A rotary gripper for laboratory robots is built on this frame. Datum: the turning axis, with z 0 on the sleeve below; mm.

- Outline as the sleeve's (wall 1.5): 53 x 34, flat back at x -17, half-round nose; 40 high.
- Turning stack, 22 across, passes through; bearing 27 x 4, underside z 22.5; gear 31 across, z 29-34.
- Geared motor from below at x 21.5: 20 across, face z 21, pilot 8, four M2 on a 10.6 square; shaft seal 9 x 2; gear 14 across.
- Cover 3.5 thick, flush on top, pilot 31.56: M2 at (24.5,±10), (±12.5,±12.5); 2 mm dowels (20,±9).
- M2.5 from below: (13,±13.5), (23,±13.5), (-14.5,±8.5). M2 for boards: (±8,±11.3).
- Customer's M4 and 3 mm dowels, at ±14: sides z 15 and 27, back z 10 and 22.
- Push 100 N, twist 2.1 N m. 1,500 a year.

The gears mesh only if the bearing and the motor's pilot keep their 21.5 mm spacing, so I mill the block from solid 6061-T6 and bore both seats from above in one set-up. The bearing drops into a 27 mm seat; the 23 mm bore below leaves a 2 mm ledge that takes the push. The motor comes from below into a 20.2 mm bore against a 7.5 mm floor, and its screws pass down through that floor, their heads sunk to leave 3 mm under them.

The two bores overlap by 0.1 mm, which would leave a feather edge, so I open a 9 mm wide neck between them. A rim 0.8 mm thick surrounds the cover. Underneath, a lip 1.5 mm high locates the sleeve. One dowel hole in each mounting pattern is a 3.5 mm slot, so a bracket's spacing error does not jam it. The back's M4 holes run on at 3.2 mm into pockets open toward the nose. The block is anodised black.

The part in CadQuery (millimetres):

```python
"""Upper block. The frame: gear chamber, lower bearing seat and the rotation drive's seat. z = 0 is the face on the sleeve."""

import math
import cadquery as cq

HALF = 17  # half the width, the back's distance from the axis, and the nose's radius
NOSE_X = 19  # centre of the nose
CORNER_R = 1
SLEEVE_TOP = 98
BODY_TOP = 138
EDGE, FINE_EDGE = 0.3, 0.2  # edge breaks and lead-ins
SLEEVE_WALL = 1.5
SPIGOT_H, SPIGOT_INSET = 1.5, 1.65  # lips that locate the sleeve
TIE_SIDE_X, TIE_SIDE_Y = (13, 23), 13.5
TIE_BACK = (-14.5, 8.5)
TIE_M = 2.5
TIE_BAY_R = 3
TIE_THREAD = 7
NOSE_TIE_THREAD = 5.6
MOUNT_HALF = 14
MOUNT_M = 4
MOUNT_DEPTH = 7
LOCATE_D, LOCATE_DEPTH, LOCATE_SLOT = 3, 3.2, 3.5
SIDE_DOWEL_Z, SIDE_SCREW_Z = 125, 113
BACK_DOWEL_Z, BACK_SCREW_Z = 120, 108
THROUGH_D, ACCESS_W = 3.2, 6.4
PITCH = {2: 0.4, 2.5: 0.45, 3: 0.5, 4: 0.7}  # ISO 261, coarse
SCREW_M = 2
SCREW_HOLE = 2.2
SCREW_SINK_D = 4.2
PIN_D = 2
PIN_HOLE_DEPTH = 4.5
TAP_LEAD = 0.15  # countersink of a thread's mouth
RIM = 0.8
RIM_R = 2.1
COVER_T = 3.5
COVER_SCREWS = [(x, s * y) for x, y in ((24.5, 10), (12.5, 12.5), (-12.5, 12.5)) for s in (1, -1)]
COVER_PINS = [(20, 9), (20, -9)]
COVER_THREAD = 5.4
COVER_Z = BODY_TOP - COVER_T
MAIN_GEAR, INPUT_GEAR = (0.5, 60, 0, 31), (0.5, 26, 0, 14)
DRIVE_X = MAIN_GEAR[0] * (MAIN_GEAR[1] + INPUT_GEAR[1]) / 2
MAIN_BEARING = (20, 27, 4)  # 6704ZZ
LOWER_BEARING_Z = 120.5
CHAMBER_D = 31.6
CHAMBER_Z = 126.5
STACK_BORE = 23
DRIVE_BORE = 20.2
DRIVE_FACE_Z = 119
DRIVE_PILOT_D = 8
DRIVE_PILOT_H = 1.5
DRIVE_PCD_R = 7.5
DRIVE_WEB = 3
DRIVE_SCREWS = [(DRIVE_X + DRIVE_PCD_R * math.cos(math.radians(a)), DRIVE_PCD_R * math.sin(math.radians(a))) for a in (45, 135, 225, 315)]
BORE_NECK = 9  # opens the thin wall between the two bores
INPUT_CHAMBER_D = 14.8
SEAL = (5, 9, 2)
POST_X = 8
POST_Y = 11.3
PILLARS = [(i * POST_X, j * POST_Y) for i in (-1, 1) for j in (1, -1)]
POST_THREAD = 5.7
LONG_TIES = [(x, s * y) for x, y in ((TIE_SIDE_X[0], TIE_SIDE_Y), TIE_BACK) for s in (1, -1)]
NOSE_TIES = [(TIE_SIDE_X[1], s * TIE_SIDE_Y) for s in (1, -1)]


def level(height):
    return cq.Workplane("XY", origin=(0, 0, height))


def underside(height):
    """A level seen from below; its local y runs towards -y."""
    return cq.Workplane(cq.Plane((0, 0, height), (1, 0, 0), (0, 0, -1)))


def case_outline(inset=0.0, corner=CORNER_R, height=0.0):
    """The body's section: a flat back and a half-round nose."""
    h = HALF - inset
    return (
        level(height)
        .moveTo(NOSE_X, h)
        .lineTo(-h + corner, h)
        .tangentArcPoint((-h, h - corner), relative=False)
        .lineTo(-h, -h + corner)
        .tangentArcPoint((-h + corner, -h), relative=False)
        .lineTo(NOSE_X, -h)
        .threePointArc((NOSE_X + h, 0), (NOSE_X, h))
        .close()
    )


def clear_of_ties(inset, depth):
    """The sleeve's inside, with a bay round each screw channel."""
    plan = case_outline(inset, SLEEVE_WALL).extrude(-depth)
    for s in (1, -1):
        side_bay = (
            cq.Workplane("XY")
            .center(sum(TIE_SIDE_X) / 2, s * (TIE_SIDE_Y + TIE_BAY_R))
            .rect(TIE_SIDE_X[1] - TIE_SIDE_X[0] + 2 * TIE_BAY_R, 4 * TIE_BAY_R)
            .extrude(-depth)
            .edges("|Z")
            .fillet(TIE_BAY_R)
        )
        back_bay = (
            cq.Workplane("XY")
            .center(TIE_BACK[0] - TIE_BAY_R, s * TIE_BACK[1])
            .slot2D(4 * TIE_BAY_R, 2 * TIE_BAY_R)
            .extrude(-depth)
        )
        plan = plan.cut(side_bay).cut(back_bay)
    return plan


def sunk(spots, d, depth, lead=0.0):
    """A flat-bottomed hole under each point of a workplane, with a lead-in."""
    hole = cq.Workplane("XY").circle(d / 2).extrude(-depth)
    if lead:
        cone = cq.Solid.makeCone(d / 2 + lead, d / 2, lead, cq.Vector(0, 0, 0), cq.Vector(0, 0, -1))
        hole = hole.union(cq.Workplane(obj=cone))
    return spots.eachpoint(lambda loc: hole.val().moved(loc), True)


def dowel_slot(face):
    """The second dowel's slot, with its lead-in, under the origin of a face."""
    slot = face.slot2D(LOCATE_SLOT, LOCATE_D).extrude(-LOCATE_DEPTH)
    lead = face.workplane(offset=-EDGE).slot2D(LOCATE_SLOT, LOCATE_D).extrude(EDGE, taper=-45)
    return slot.union(lead)


def pilot_depth(m, depth):
    """The tap drill runs on under a blind thread."""
    return round(depth + 1.5 * PITCH[m] + 0.1, 2)


def tapped(spots, m, depth, lead=TAP_LEAD):
    """A blind metric thread under each point of a workplane."""
    return sunk(spots, m, depth, lead).add(sunk(spots, m - PITCH[m], pilot_depth(m, depth)))


z = lambda height: height - SLEEVE_TOP
block = case_outline().extrude(z(BODY_TOP)).faces(">Z").edges().chamfer(FINE_EDGE)
block = block.union(clear_of_ties(SPIGOT_INSET, SPIGOT_H))
block = block.faces("<Z").edges().sort(lambda e: e.Length())[-4:].chamfer(EDGE)
block = block.cut(case_outline(RIM, RIM_R, z(COVER_Z)).extrude(COVER_T))

# gear chamber, bearing seat and the bore for the turning stack
cover_seat, chamber_floor = level(z(COVER_Z)), level(z(CHAMBER_Z))
block = (
    block.cut(sunk(cover_seat, CHAMBER_D, COVER_Z - CHAMBER_Z, EDGE))
    .cut(sunk(cover_seat, STACK_BORE, z(COVER_Z) + SPIGOT_H))
    .cut(sunk(chamber_floor, MAIN_BEARING[1], CHAMBER_Z - LOWER_BEARING_Z, EDGE))
)

# the rotation drive comes from below, its screws, seal and gear from above
drive = [(DRIVE_X, 0)]
block = (
    block.cut(sunk(cover_seat.pushPoints(drive), INPUT_CHAMBER_D, COVER_Z - CHAMBER_Z))
    .cut(sunk(cover_seat.pushPoints(drive), DRIVE_PILOT_D, COVER_Z - DRIVE_FACE_Z))
    .cut(sunk(chamber_floor.pushPoints(drive), SEAL[1], SEAL[2], EDGE))
    .cut(sunk(cover_seat.pushPoints(DRIVE_SCREWS), SCREW_SINK_D, COVER_Z - DRIVE_FACE_Z - DRIVE_WEB))
    .cut(sunk(cover_seat.pushPoints(DRIVE_SCREWS), SCREW_HOLE, COVER_Z - DRIVE_FACE_Z))
    .cut(sunk(underside(-SPIGOT_H).pushPoints(drive), DRIVE_BORE, z(DRIVE_FACE_Z) + SPIGOT_H, EDGE))
    .cut(sunk(underside(z(DRIVE_FACE_Z)).pushPoints(drive), DRIVE_PILOT_D, DRIVE_PILOT_H, EDGE))
    .cut(level(-SPIGOT_H).center(DRIVE_X / 2, 0).rect(DRIVE_X / 2, BORE_NECK).extrude(z(DRIVE_FACE_Z) + SPIGOT_H))
)

# the cover's screws and dowels
block = block.cut(tapped(cover_seat.pushPoints(COVER_SCREWS), SCREW_M, COVER_THREAD))
block = block.cut(sunk(cover_seat.pushPoints(COVER_PINS), PIN_D, PIN_HOLE_DEPTH, TAP_LEAD))

# underside: long screws and pillars
for ties, depth in ((LONG_TIES, TIE_THREAD), (NOSE_TIES, NOSE_TIE_THREAD)):
    block = block.cut(tapped(underside(0).pushPoints(ties), TIE_M, depth))
block = block.cut(tapped(underside(-SPIGOT_H).pushPoints(PILLARS), SCREW_M, POST_THREAD))

# mounting patterns on both broad faces and the back; one dowel hole of each is a slot
faces = [cq.Plane((0, s * HALF, 0), (1, 0, 0), (0, s, 0)) for s in (1, -1)] + [cq.Plane((-HALF, 0, 0), (0, 1, 0), (-1, 0, 0))]
for face, dowel_z, screw_z in zip(faces, (SIDE_DOWEL_Z, SIDE_DOWEL_Z, BACK_DOWEL_Z), (SIDE_SCREW_Z, SIDE_SCREW_Z, BACK_SCREW_Z)):
    spot = lambda along, height: cq.Workplane(
        cq.Plane(face.origin + face.xDir * along + cq.Vector(0, 0, z(height)), face.xDir, face.zDir)
    )
    block = (
        block.cut(tapped(spot(0, screw_z).pushPoints([(MOUNT_HALF, 0), (-MOUNT_HALF, 0)]), MOUNT_M, MOUNT_DEPTH))
        .cut(sunk(spot(-MOUNT_HALF, dowel_z), LOCATE_D, LOCATE_DEPTH, EDGE))
        .cut(dowel_slot(spot(MOUNT_HALF, dowel_z)))
    )

# through holes from the side pockets to the back
for s in (1, -1):
    seat = cq.Workplane(cq.Plane((NOSE_X, s * MOUNT_HALF, z(BACK_SCREW_Z)), (0, s, 0), (1, 0, 0)))
    block = block.cut(sunk(seat, THROUGH_D, NOSE_X + HALF))
    block = block.cut(seat.center(ACCESS_W / 2, 0).slot2D(2 * ACCESS_W, ACCESS_W).extrude(HALF))

result = block
```
